This hood closes the left wheel well of a 4 kg floor robot from above and holds its swinging arm down. x is from the centre line, y from the axle to the rear, z from the floor.

The well is open from x = 108 to 157 and y = -79.5 to 37.5. It ends at z = 40.2, the height of the arm's pivot at y = -59.5. The arm's trunnions are 31.6 mm at the inner wall and 8 mm at the outer one. The raised tyre reaches z = 70. Screw posts at (100, -80), (100, 33) and (146, 45) end at z = 40.2.

The arm swings 27° and needs a stop at each end, taking about 20 N. Raised, its gear case reaches out to x = 153.6, with its upper edge at z = 53.6 over the axle. A lug at x = 131 to 134, 9 mm wide, points 41.5 mm up from the pivot and swings 13.5° each way. It should press a small switch when the wheel hangs. A spring pulls 25 N on a 4.5 mm post at (142, 29), at z = 64.5. The post tapers to 4.2 mm at its tip, at z = 75. The deck starts at z = 82.5. 60,000 a year.

Splitting the pivots at their own height makes the hood the upper half of both bearings, so the arm drops in from above and needs no axle. The bores are 32 and 8.4 mm, 0.4 mm over the trunnions.

It is an ABS moulding with 2 mm walls and a roof from z = 73 to 75, which leaves 3 mm over the tyre. A rib under the roof stops the raised arm. The lug passes through a slot in the roof, and the slot's rear end stops it when the wheel drops. Two pegs on the roof place the switch just behind that slot.

The spring would bend its post at the tip. A boss under the roof therefore takes the tip in a 4.7 mm hole, and its end also keeps the spring's hook from riding up. Three flanged ears take the screws. The parting line steps up into the half bearings, so no slide is needed.

The part in CadQuery (millimetres):

```python
"""Left wheel hood."""

from math import cos, radians, sin, tan
import cadquery as cq

WALL = 2.5
THIN = 2
DRAFT, RIB_DRAFT = 1, 0.6
CLEAR = 3.3
PLAY = 0.2
PLUNGER_TIP, PLUNGER_Z, PLUNGER_D, PLUNGER_TRAVEL, SWITCH_PEG = 7.6, 2.9, 1.6, 1.6, 3.25  # detector switches
MODULE = 0.6
PINION, STEP_WHEEL, OUTPUT_WHEEL = 13, 33, 48
GEAR_BASE = 0.8
LAYER = 4
LAST_FACE = 5.2
STEP, LAST_STEP = MODULE * (PINION + STEP_WHEEL) / 2, MODULE * (PINION + OUTPUT_WHEEL) / 2
TYRE_D = 70
TYRE_W = 20
TRACK = 240
ARM_PINS, ARM_L, ARM_R = [STEP, 2 * STEP, 3 * STEP], 3 * STEP + LAST_STEP, 18.5
ARM_LEAN, ARM_DROP = 5, 27
ARM_X = TRACK / 2 + TYRE_W / 2 + 1 + THIN  # the floor of its gear case
PIVOT = (-ARM_L * cos(radians(ARM_LEAN)), TYRE_D / 2 + ARM_L * sin(radians(ARM_LEAN)))
SLEEVE_D = 31.6
TRUNNION_D = 8
LUG_W = 9
PEG_D = 4.4
PEG_R = 25
LUG_LEAN = ARM_DROP / 2  # the lug swings as far behind the upright as it rests ahead of it
SPRING_PEG = (PIVOT[0] - PEG_R * sin(radians(LUG_LEAN)), PIVOT[1] + PEG_R * cos(radians(LUG_LEAN)))
SPRING_X = 142
SPRING_POST = 29
SPRING_D = 8
HOOD, HOOD_ROOF = (108, 157, -79.5, 37.5), 73  # the wheel's room
HOOD_SCREWS = [(100, -80), (100, 33), (146, 45)]


def rect(x0, x1, y0, y1, z):
    """A rectangle between these sides, at height z."""
    return cq.Workplane("XY", origin=((x0 + x1) / 2, (y0 + y1) / 2, z)).rect(x1 - x0, y1 - y0)


def discs(d, places, z):
    return cq.Workplane("XY", origin=(0, 0, z)).pushPoints(places).circle(d / 2)


def across(d, x0, x1):
    """A cylinder round the pivot, drawn along x."""
    return cq.Workplane("YZ", origin=(x0, *PIVOT)).circle(d / 2).extrude(x1 - x0)


def hood_plan(z, out=0):
    x0, x1, y0, y1 = HOOD
    plan = cq.Sketch().rect(x1 - x0 + 2 * out, y1 - y0 + 2 * out).vertices().fillet(3.5 + out)
    return cq.Workplane("XY", origin=((x0 + x1) / 2, (y0 + y1) / 2, z)).placeSketch(plan)


def case_depth(pins):
    return GEAR_BASE + LAYER * len(pins) + LAST_FACE + 0.6


ARM_DEPTH = case_depth(ARM_PINS)


def lug_reach(z):
    """How far behind the pivot the lug stands at this height when the wheel hangs free, and ahead of it when it bears the robot."""
    return (z - PIVOT[1]) * tan(radians(LUG_LEAN)) + LUG_W / 2 / cos(radians(LUG_LEAN))


DROP_SWITCH = (ARM_X - 0.5, PIVOT[0] + lug_reach(HOOD_ROOF + THIN + PLUNGER_Z + PLUNGER_D / 2) + PLUNGER_TIP - PLUNGER_TRAVEL)

x0, x1, y0, y1 = HOOD
seat, top, post = PIVOT[1], HOOD_ROOF + THIN, [(SPRING_X, SPRING_POST)]

hood = hood_plan(seat, THIN).extrude(top - seat, taper=RIB_DRAFT)
for x, y in HOOD_SCREWS:
    sides = (x, x + 7, y - 4.5, y + 4.5) if x < x0 else (x - 4.5, x + 4.5, y - 7, y)
    hood = hood.union(rect(*sides, seat).extrude(WALL).edges("|Z").fillet(1))
hood = (
    hood.union(discs(9, HOOD_SCREWS, seat).extrude(WALL))
    .cut(hood_plan(seat).extrude(HOOD_ROOF - seat, taper=RIB_DRAFT))
    .cut(discs(CLEAR, HOOD_SCREWS, seat).extrude(WALL))
    .cut(across(SLEEVE_D + 0.4, x0 - 3, x0 + 1))
    .cut(across(TRUNNION_D + 0.4, x1 - 1, x1 + 3))
)

# the arm rests against this rib
stop_z = TYRE_D / 2 + ARM_R / cos(radians(ARM_LEAN)) + 0.1
rib = rect(ARM_X + ARM_DEPTH - 2.5, x1 + 0.5, -1, 2, 0).extrude(HOOD_ROOF - stop_z, taper=RIB_DRAFT)
hood = hood.union(rib.mirror("XY").translate((0, 0, HOOD_ROOF)))

# and its lug against this slot's end when it drops
slot = rect(ARM_X - THIN - 1, ARM_X + 2, PIVOT[0] - lug_reach(top) - 1.8, PIVOT[0] + lug_reach(top), HOOD_ROOF)
hood = hood.cut(slot.extrude(THIN))

switch_pegs = [(DROP_SWITCH[0] + x, DROP_SWITCH[1]) for x in (SWITCH_PEG, -SWITCH_PEG)]
hood = hood.union(discs(1.94, switch_pegs, top).extrude(3))

# props the spring's post, and traps the hook
prop_z = SPRING_PEG[1] + SPRING_D / 2 + PLAY
prop = discs(8.4, post, 0).extrude(HOOD_ROOF - prop_z, taper=DRAFT)
hood = hood.union(prop.mirror("XY").translate((0, 0, HOOD_ROOF)))
hood = hood.cut(discs(PEG_D + 0.3, post, prop_z).extrude(top - prop_z, taper=DRAFT))

result = hood
```
